Needed: the foot of a toy quadcopter's leg. The leg is a hollow cup with a motor in it, open at the bottom. Heights are from the ground, on the cup's axis.

1. The cup ends at z = 1.0 in a flat 9.2 mm across, with a rounded edge outside that. Its bore is 8.4 mm, opened to 8.9 mm at the mouth over the first 0.3 mm.
2. A slot runs up one side of the cup from its mouth. It is 2.4 mm wide at the mouth and narrows to 2.2 mm at its top.
3. The motor's end face is at z = 4.6. Its plastic end cap is 7.3 mm across, inside the rim of the steel can. The foot must back the cap, not the rim.
4. Two 0.7 mm leads leave the middle of the cap, dip to z = 1.1 and turn out into the slot.
5. The craft weighs 63 g and may fall 1 m onto a hard floor.
6. The foot must stay in by itself, yet come out for a motor change.
7. 400,000 a year.

The foot has to cushion, grip the cup and come out again, and one piece of moulded silicone does all three. The sole is 9.2 mm across, to match the cup's flat, and 1 mm thick, with its lower edge rounded. That softens a landing, but not a 1 m fall. The fall brings 0.063 x 9.81 x 1 = 0.62 J, or 0.15 J a foot if all four land together. The cup bears on the sole only by a ledge 0.15 mm wide, so the blow goes up the stem into the motor's end cap until, 1 mm on, the cup itself meets the floor. From floor to cap the silicone is 4.6 mm high and on average about 26 mm² in section. At about 2.5 MPa, for 50 Shore A, squeezing it by 1 mm takes 2.5 x 26 x 1 / 4.6 = 14 N, and so 14 x 0.001 / 2 = 0.007 J, roughly a twentieth. The leg has to stand the rest.

Above it an 8.4 mm stem fills the bore. A rib 8.9 mm across is squeezed by about 0.25 mm a side, and that is the whole fastening. The rib is tapered underneath and above, so it enters the cup easily and strips out of the mould.

The top narrows to 7.1 mm at z = 4.6 and so presses on the end cap inside the can's rim. A 5.2 mm pocket goes down to the sole and gives the leads room to turn. A notch 2.2 mm wide, a little narrower than the cup's slot, lets them out.

CAD program (CadQuery, mm):

```python
"""Foot pad. A soft plug whose rib is squeezed in the cup's mouth. It backs the motor's end cap, and the leads leave by its notch."""

import math
import cadquery as cq

RIB_DRAFT = 1
CUP_SLOT_WIDTH = 2.2
PAD_D, PAD_HEIGHT, PAD_STEM_D, PAD_RIB_D, PAD_RIB_Z, PAD_BORE = 9.2, 1, 8.4, 8.9, 2.8, 5.2
MOTOR_TOP, CAN_D = 24.6, 8
CAN_LENGTH, CAN_WALL = 20, 0.35
MOTOR_TAIL = MOTOR_TOP - CAN_LENGTH


def lean(height, angle):
    return abs(height) * math.tan(math.radians(angle))


stem, rib = PAD_STEM_D / 2, PAD_RIB_D / 2
bore_depth = MOTOR_TAIL - PAD_HEIGHT

# The outline of (radius, z), with the drafted bore
pad = (
    cq.Workplane("XZ")
    .polyline([
        (0, 0), (PAD_D / 2, 0), (PAD_D / 2, PAD_HEIGHT), (stem, PAD_HEIGHT), (stem, PAD_HEIGHT + 0.4), (rib, PAD_RIB_Z - 1), (rib, PAD_RIB_Z),
        (CAN_D / 2 - CAN_WALL - 0.1, MOTOR_TAIL),
        (PAD_BORE / 2 + lean(bore_depth, RIB_DRAFT), MOTOR_TAIL), (PAD_BORE / 2, PAD_HEIGHT), (0, PAD_HEIGHT),
    ])
    .close()
    .revolve(360, (0, 0, 0), (0, 1, 0))
    .faces("<Z").edges().fillet(0.7)
)

# The notch for the leads, wider toward the top
notch = (
    cq.Workplane("XY", origin=(PAD_D / 2, 0, PAD_HEIGHT))
    .rect(PAD_D, CUP_SLOT_WIDTH)
    .extrude(bore_depth, taper=-RIB_DRAFT)
)

result = pad.cut(notch)
```
